This is the magnet body of a power-off motor brake, 3,000 a year. Its coil must pull an armature back against 600 N of springs.

Datum is the motor's rear bell, z rearward, 90° up. The bell has a 34 mm bore and M5 threads, 12.5 deep, at 30, 150 and 270°. All fixings and springs lie on a 78 mm circle. The armature, 90 mm across, rests at z = 29.2 and must move 0.2 mm to release. Notches in its rim, 10 mm wide, at 30, 150 and 270°, clear the heads of the M5 screws, which lie on the pole face.

Six springs, 7 mm across, stand every 60° from 0° and are 18.2 mm long with the brake closed. Three sleeves, 7.9 mm across and 14.6 long, stand on 0.2 mm shims at 90, 210 and 330° and end at z = 40.8; M4 screws through them reach z = 14.6. They carry 13 N m.

The coil is 50.2 by 67.8 mm and 22 long, with two 1.2 mm leads arriving at 105°. A 24 mm shaft passes through. Other wiring starts at radius 45.2.

The body is the coil's magnetic circuit, so it is mild steel S235, turned from bar, then milled and drilled.

It is 90 mm across and 29 mm long, which puts the pole face 0.2 mm from the resting armature. A groove from 50 to 68 mm, 23 deep, takes the coil and leaves a 6 mm floor. The inner pole has 1,348 mm² and the outer about 2,240 after its holes, of which the armature's notches leave about 2,020 to pull. At 1 T in the inner pole they pull about 890 N against 600, and the floor carries 1.4 T.

Spring pockets are 7.5 mm wide and 18 deep. The sleeves stand in 8 mm counterbores 3 mm deep, so steel rather than the M4 screws takes the torque. Three 5.5 mm holes pass the M5 screws.

A pilot of 33.94 mm, 2.5 long, centres the body on the bell. The 28 mm bore clears the shaft, and a 4 mm side hole lets the leads in.

The model, in FreeCAD:

```python
"""Brake body. z = 0 is its back, which lies on the bell."""

import math
import FreeCAD as App
import Part
from FreeCAD import Vector

LEAD_IN = 0.5
BELL_HOLE = 34
BRAKE_D = 90
BRAKE_PCD = 78
BRAKE_ANGLES = (30, 150, 270)
SPACER_ANGLES = (90, 210, 330)
BODY_L = 29
BODY_BORE = 28
BODY_PILOT_L = 2.5
BODY_PILOT_PLAY = 0.06
BRAKE_HOLE = 5.5
COIL_BORE = 50
COIL_D = 68
COIL_DEPTH = 23
COIL_LEAD_HOLE, COIL_LEAD_ANGLE, COIL_LEAD_Z = 4, 105, 11
SPACER_D = 8
SPACER_SEAT = 3
SPRINGS = 6
SPRING_POCKET = 7.5
SPRING_DEPTH = 18
THREADS = {3: (0.5, 2.5), 4: (0.7, 3.3), 5: (0.8, 4.2), 6: (1, 5), 8: (1.25, 6.8)}
FRICTION_THREAD = 13


def polar(r, angle):
    return r * math.cos(math.radians(angle)), r * math.sin(math.radians(angle))


def slope(angle):
    return math.tan(math.radians(angle))


BRAKE_SCREWS = [polar(BRAKE_PCD / 2, a) for a in BRAKE_ANGLES]
SPRING_PLACES = [polar(BRAKE_PCD / 2, 360 / SPRINGS * k) for k in range(SPRINGS)]
SPACERS = [polar(BRAKE_PCD / 2, a) for a in SPACER_ANGLES]


def revolved(corners):
    """A half section (r, z), revolved about z."""
    points = [Vector(r, 0, z) for r, z in corners]
    face = Part.Face(Part.makePolygon(points + points[:1]))
    return face.revolve(Vector(0, 0, 0), Vector(0, 0, 1), 360)


def ring(bore, d, z0, z1):
    """The half section of a ring."""
    a, b = bore / 2, d / 2
    return [(a, z0), (b, z0), (b, z1), (a, z1)]


def drill_depth(d, thread):
    return thread + 2 * THREADS[d][0]


def tapped(d, thread):
    """The room of a blind tapped hole, from z = 0 down, with the drill's point."""
    core, depth = THREADS[d][1] / 2, drill_depth(d, thread)
    return revolved([(0, 1), (d / 2, 1), (d / 2, -thread), (core, -thread), (core, -depth), (0, -depth - core * slope(20))])


def at_level(shape, points, z):
    return [shape.translated(Vector(x, y, z)) for x, y in points]


def hole(d, depth):
    """The room of a plain hole, from z = 0 down."""
    return Part.makeCylinder(d / 2, depth, Vector(0, 0, 0), Vector(0, 0, -1))


def bore_line(d, length, edge=LEAD_IN):
    return [(d / 2 + edge, 0), (d / 2, edge), (d / 2, length - edge), (d / 2 + edge, length)]


def body_line():
    """The magnet body's outside, from the pilot's end over its back to the pole face."""
    r, pilot = BRAKE_D / 2, (BELL_HOLE - BODY_PILOT_PLAY) / 2
    return [(pilot - LEAD_IN, -BODY_PILOT_L), (pilot, LEAD_IN - BODY_PILOT_L), (pilot, 0), (r - LEAD_IN, 0), (r, LEAD_IN), (r, BODY_L - LEAD_IN), (r - LEAD_IN, BODY_L)]


def body_bore():
    return [(r, z - BODY_PILOT_L) for r, z in bore_line(BODY_BORE, BODY_PILOT_L + BODY_L)]


body = revolved([*body_line(), *body_bore()[::-1]])
body = body.cut(revolved(ring(COIL_BORE, COIL_D, BODY_L - COIL_DEPTH, BODY_L)))

holes = at_level(hole(SPRING_POCKET, SPRING_DEPTH), SPRING_PLACES, BODY_L)
holes += at_level(hole(BRAKE_HOLE, BODY_L + 1), BRAKE_SCREWS, BODY_L)
holes += at_level(hole(SPACER_D, SPACER_SEAT), SPACERS, BODY_L)
for room in holes:
    body = body.cut(room)
for room in at_level(tapped(4, FRICTION_THREAD), SPACERS, BODY_L - SPACER_SEAT):
    body = body.cut(room)

coil_lead = Part.makeCylinder(
    COIL_LEAD_HOLE / 2,
    (BRAKE_D - COIL_D) / 2 + 1,
    Vector(*polar(BRAKE_D / 2, COIL_LEAD_ANGLE), COIL_LEAD_Z),
    Vector(*polar(-1, COIL_LEAD_ANGLE), 0),
)
body = body.cut(coil_lead)

result = body
Part.show(result)
```
